A benchtop plating unit has a steel floor plate that stands above a round aluminium base. Cooling air passes through the gap between them. This part sets that gap at each of five screws.

- Gap between the two faces: 7 mm.
- An M5 screw runs through from below. The hole in the base is 5.5 mm, the one in the floor plate 6.4 mm.
- Screw clamp force: up to 5 kN, which must not dent the part or let the joint settle.
- The earth connection runs through the screw, so this part need not conduct.
- Drips of salty plating bath may reach it, and it can be seen in the shadow beside the black base.
- 750 a year.

This is a plain compression sleeve, so I turn it from 6061-T6 bar and part it off at 7 mm. The 5.5 mm bore is the standard clearance for M5 and matches the hole in the base.

The outside is 16 mm. After the 0.5 mm chamfers the end faces are 15 mm across. The weaker contact is at the floor plate, with its 6.4 mm hole: π/4 × (15² − 6.4²) = 145 mm², so 5 kN presses with 35 MPa. That is far below the yield of the aluminium, and of the steel plate.

The chamfers take the burr off both outer edges. The two edges of the bore have a 0.2 mm chamfer, so that the faces sit flat: a burr on a sharp edge there would hold the face off the base, whose hole is no wider, and let the joint settle. At 5.9 mm across, the chamfer stays within the floor plate's 6.4 mm hole, and the 145 mm² stands. Black anodising resists the drips and disappears beside the base. It also insulates, which is acceptable because the screw carries the earth connection.

The part in FreeCAD (millimetres):

```python
"""Spacer."""

import FreeCAD as App
import Part
from FreeCAD import Vector

CLEAR = {3: 3.4, 4: 4.5, 5: 5.5}  # clearance holes, ISO 273
EDGE = 0.5  # broken edges and lead-ins
BORE_EDGE = 0.2  # takes the burr off the bore, so that the faces sit flat
BASE_TOP = 25
SPACER_D = 16
BODY_Z = 32


def rims(shape, radius):
    """The circular edges of the given radius."""
    return [e for e in shape.Edges if isinstance(e.Curve, Part.Circle) and abs(e.Curve.Radius - radius) < 1e-6]


height = BODY_Z - BASE_TOP
spacer = Part.makeCylinder(SPACER_D / 2, height, Vector(0, 0, 0))
spacer = spacer.cut(Part.makeCylinder(CLEAR[5] / 2, height, Vector(0, 0, 0)))
spacer = spacer.makeChamfer(BORE_EDGE, rims(spacer, CLEAR[5] / 2))
spacer = spacer.makeChamfer(EDGE, rims(spacer, SPACER_D / 2))

result = spacer
Part.show(result)
```
